- Fixed to the outside of a lift platform's side plate, near its nose. It backs up the cam that tensions the platform's belt, and is one of four legs on which the platform stands on the bench.
- Heights count from the belt's top; lengths from the nose drum's axis, which is 48 mm down.
- The cam is 4 mm thick, lies against the side plate and turns about the drum's axis. Its edge needs a flat, upright face 27.5 mm behind that axis.
- M5 threads in the plate: 40 mm behind the axis, 55 and 90 mm down.
- The platform's lowest position puts the belt 335 mm above the floor. At least 120 mm must stay free for a foot.
- 80 a year.

The cam needs a flat face and the bench needs a foot, and one straight bar gives both. I saw 25 × 10 mm flat bar in 6061-T6 to 240 mm, drill it and anodise it.

With the screws 40 mm behind the drum's axis, half of the 25 mm width brings the front face to 27.5 mm, where the cam bears. The 10 mm thickness covers the cam's full 4 mm. The upper screw is 55 mm down, close to the line of the cam's push, so the bar is hardly bent.

The lower end is 215 mm below the belt's top. At the lowest position that leaves 335 − 215 = 120 mm above the floor. The upper end stands 25 mm over the belt. Two 5.5 mm holes take the M5 screws.

CAD program (CadQuery, mm):

```python
"""Front deck leg; z = 0 is the top of the belt, x = 0 the middle of the bar, 40 behind the nose drum's axis."""

import cadquery as cq

CLEAR = {3: 3.4, 4: 4.5, 5: 5.5, 6: 6.6, 8: 9, 10: 11}
LOWEST = 345
OVERTRAVEL = 10
DECK_LEG, DECK_LEG_SCREWS = (25, 10), (-55, -90)
DECK_LEG_END = 120 - LOWEST + OVERTRAVEL  # at the platform's lowest position the legs stop 120 above the floor, to clear a foot (ISO 13854)
FRONT_LEG = (-560, 25)

leg = (
    cq.Workplane("XY", origin=(0, 0, DECK_LEG_END))
    .rect(*DECK_LEG)
    .extrude(FRONT_LEG[1] - DECK_LEG_END)
)
screw_holes = (
    cq.Workplane("XZ")
    .pushPoints([(0, z) for z in DECK_LEG_SCREWS])
    .circle(CLEAR[5] / 2)
    .extrude(DECK_LEG[1], both=True)
)

result = leg.cut(screw_holes)
```
